Where a robot's cables enter the twisting stretch inside its column, and again where they run down its side on the way to the arm, they have to be tied to something firm. The same piece does both jobs, on a floor plate and on a casting.

- Seat: flat, with two M5 threads 26 mm apart.
- Two cable bundles, up to 14 mm thick and about 20 mm apart, run square to the seat. Their centres pass 50 mm from the line of the threads.
- They are held by cable ties about 45 mm above the seat.
- The twisting cables tug with up to 50 N.
- Dust and some damp.
- Two per robot: 800 a year.

The tie point lies up and away from the seat, so I bend 2 mm DC01 sheet into a Z: foot, 46 mm upright, and a tongue pointing at the cables. It is laser-cut, tumbled, bent twice and zinc-plated.

The tongue ends 43 mm from the screw line, so the bundles lie against its tip. One slot of 5 × 10 mm, 6 mm behind the tip, anchors the ties. The bracket is 44 wide and backs both bundles. Square edges at tip and slot would chafe the cables and the ties, so I have the flat blank tumbled, with stones that reach into the slot, until all its edges are rounded by at least 0.3 mm. The model leaves this rounding to the tumbling.

A 50 N tug at 50 mm bends the foot with 2.5 N m. Across the screw holes 33 × 2 mm of steel is left, which gives 114 MPa, and DC01 bears that. The foot runs 9 mm behind the screws to resist tipping. Bends have a 2 mm inside radius.

The model, in CadQuery:

```python
"""Cable bracket.

Edges are drawn square; the flat blank is tumbled until all are rounded by at least 0.3 mm, then bent.
"""

import cadquery as cq

CLEAR = {3: 3.4, 4: 4.5, 5: 5.5, 6: 6.6, 8: 9, 10: 11}
BRACKET_T, BRACKET_W, BRACKET_FOOT, BRACKET_H, BRACKET_TONGUE, BRACKET_HOLES = 2, 44, 26, 46, 28, [(-13, 0), (13, 0)]
BRACKET_HEEL, TIE_SLOT, TIE_V = 9, (5, 10), 32

t, heel, top = BRACKET_T, BRACKET_FOOT - BRACKET_HEEL, BRACKET_H
tip = heel - t + BRACKET_TONGUE

bracket = (
    cq.Workplane("YZ")
    .moveTo(-BRACKET_HEEL, 0)
    .lineTo(heel - 2 * t, 0)
    .tangentArcPoint((heel, 2 * t), relative=False)
    .lineTo(heel, top - 2 * t)
    .tangentArcPoint((heel + t, top - t), relative=False)
    .lineTo(tip, top - t)
    .lineTo(tip, top)
    .lineTo(heel + t, top)
    .tangentArcPoint((heel - t, top - 2 * t), relative=False)
    .lineTo(heel - t, 2 * t)
    .tangentArcPoint((heel - 2 * t, t), relative=False)
    .lineTo(-BRACKET_HEEL, t)
    .close()
    .extrude(BRACKET_W / 2, both=True)
)

holes = cq.Workplane("XY").pushPoints(BRACKET_HOLES).circle(CLEAR[5] / 2).extrude(t)
tie_slot = (
    cq.Workplane("XY", origin=(0, TIE_V, top - t))
    .rect(*TIE_SLOT)
    .extrude(t)
    .edges("|Z")
    .fillet(1)
)

result = bracket.cut(holes).cut(tie_slot)
```
